A small robot runs on two wheels and a bought ball castor. This part holds the castor under the body at the height that keeps the robot level.
- Datum: the body's flat underside, 14 mm above the floor.
- The castor has a cup 18 mm across and 9.5 high above a 22 mm rim. Its ball touches the floor 6.5 mm below the rim's seat.
- The body's floor is 2 mm thick. It has an 18.5 mm hole for the cup's top and, on either side, a 2.6 mm hole for a 2.2 × 6.5 tapping screw driven from inside; these are 27 mm apart across the robot.
- A child may push the ball forward with 50 N, 12 mm below the datum.
- The castor stays in when the robot is lifted.
- 150 a year, in a warm body.

Level running fixes the height: 14 − 6.5 = 7.5 mm. That leaves 2 mm of the cup to enter the body's floor, where it roughly centres the mount. The screws have less play, 0.2 mm a side, and take the sideways push.

The part is a ring with two ears, printed solid in PETG with its upper face on the bed. The cup then stretches the ring along the layers, not across them. The bore is 17.91 mm for an 18 mm cup, with a lead-in at its mouth. When the robot is lifted, only the castor's own weight pulls on this fit.

An outside diameter of 24 mm leaves 3 mm of wall and a full seat for the 22 mm rim. It also sets the lever against tipping: 50 N × 12 mm, over 12 mm from the screws to the front edge, pulls each screw with 25 N. The screws reach 4.5 mm into pilots 6 mm deep, which stay closed at the bottom.

The part in build123d (millimetres):

```python
"""Castor mount. Ring that sets the castor level with the wheels; z = 0 lies on the body's underside"""

from build123d import *

LEAD_IN = 0.4  # chamfer at the mouth of each seat
CASTOR_PILOT = 1.9
CLEARANCE = 14  # underside above the ground
CASTOR_OUT = 6.5
CASTOR_CUP_D = 18
CASTOR_PRESS = 0.09  # the mount's bore is this much under the cup
MOUNT_D, MOUNT_H, MOUNT_EAR, MOUNT_PITCH = 24, CLEARANCE - CASTOR_OUT, 6, 27


def pilot(d, depth=None):
    """A hole for a tapping screw at each place in force, with a lead-in."""
    CounterSinkHole(d / 2, d / 2 + 0.3, depth, counter_sink_angle=90)


with BuildPart() as mount:
    with BuildSketch() as plan:
        Circle(MOUNT_D / 2)
        SlotCenterToCenter(MOUNT_PITCH, MOUNT_EAR)
        fillet(plan.vertices().sort_by_distance((0, 0, 0)).filter_by(lambda v: MOUNT_EAR / 4 < abs(v.Y) and abs(v.X) < MOUNT_D / 2), 1.5)
    extrude(amount=-MOUNT_H)
    with Locations(Location((0, 0, -MOUNT_H), (180, 0, 0))):
        CounterSinkHole((CASTOR_CUP_D - CASTOR_PRESS) / 2, CASTOR_CUP_D / 2 + LEAD_IN, counter_sink_angle=90)
    with GridLocations(MOUNT_PITCH, 0, 2, 1):
        pilot(CASTOR_PILOT, MOUNT_H - 1.5)

result = mount.part
```
